Under the incline of our offcut conveyor the empty belt runs back downhill at 0.4 m/s, close over the foot of a leg bracket. Belt and foot form a narrowing wedge that could draw in a finger. Please design the piece that fills it, and that also keeps a wandering belt off the bracket's neck.

Measure from the corner where the foot's top, its uphill edge and the neck's face meet. Looking downhill, the neck is on the right. The foot is flat for 31 mm downhill and 35 mm inward from the neck. It has an M4 thread 6 mm downhill and 25 mm inward, and a flush M8 screw head in its middle. The belt's underside is 29 mm above the uphill edge and falls at 35°. Its edge runs 5 mm from the neck. Cleats 15 mm high hang from the belt, starting 80 mm from the neck.

The belt should touch only when it drifts. Dry paper dust; 150 a year.

At 150 a year a wedge with a lip and a deep screw hole isn't worth a mould, so it is printed in PA12, which also bears a belt edge rubbing on it now and then.

The body is 30 mm long and 35 mm wide. Its top falls at 35° like the belt, from 25.5 to 4.5 mm, which leaves a gap of about 3 mm all along. Its inner end stays 45 mm from the cleats.

Beside the neck a lip, 3 mm thick, rises 14 mm above the slope. It stands 2 mm from the belt's edge, so a drifting belt meets plastic before it meets the neck. The lip's uphill corner is bevelled, because the belt arrives from there, and the upper corners are rounded to 1 mm.

The M4 screw clamps a 5 mm floor. Its head sits at the bottom of an 8 mm bore, about 12 mm below the slope, where the belt can't touch it.

CAD program (OpenSCAD, mm):

```openscad
// Near return guide. Stands on the leg bracket's foot and fills the wedge under the returning belt, to 3 from it; its lip keeps the belt's edge off the neck.
// The origin lies on the level of the foot's top, 20 downhill and 5 outward from the brief's corner. x runs downhill, y up, and z outward to the neck.

$fn = 96;

CLEAR_4 = 4.5;
GUIDE_T = 8;
GUIDE_LEAD = 2;
LEG_W = 40;
NECK_T = 5;

// return guide
RETURN_L = 30;
RETURN_H = 25.5;
RETURN_SLOPE = 35;
RETURN_LIP = 14;
RETURN_R = 1;
RETURN_SCREW = [-14, -30];  // x, z
RETURN_FLOOR = 5;
RETURN_BORE = 8;

front = -LEG_W / 2;
eps = 0.01;

// The wedge under the belt, raised by the lip; its two upper corners are round.
module outline(lip) {
    hull() {
        translate([front, 0])
            square([RETURN_L, RETURN_R]);
        for (x = [RETURN_R, RETURN_L - RETURN_R])
            translate([front + x, RETURN_H + lip - x * tan(RETURN_SLOPE) - RETURN_R / cos(RETURN_SLOPE)])
                circle(RETURN_R);
    }
}

// The outline from the neck's face to the reach.
module layer(lip, reach) {
    translate([0, 0, -reach])
        linear_extrude(reach - NECK_T)
            outline(lip);
}

// A hole along y, from y upwards.
module drill(y, d, depth) {
    translate([RETURN_SCREW[0], y, RETURN_SCREW[1]])
        rotate([-90, 0, 0])
            cylinder(d = d, h = depth);
}

difference() {
    union() {
        difference() {
            layer(RETURN_LIP, GUIDE_T);
            translate([front, 0, -GUIDE_T])
                rotate([0, 45, 0])
                    cube([GUIDE_LEAD, 2 * (RETURN_H + RETURN_LIP), GUIDE_LEAD], center = true);
        }
        layer(0, LEG_W);
    }
    drill(-eps, CLEAR_4, RETURN_FLOOR + 2 * eps);
    drill(RETURN_FLOOR, RETURN_BORE, RETURN_H);
}
```
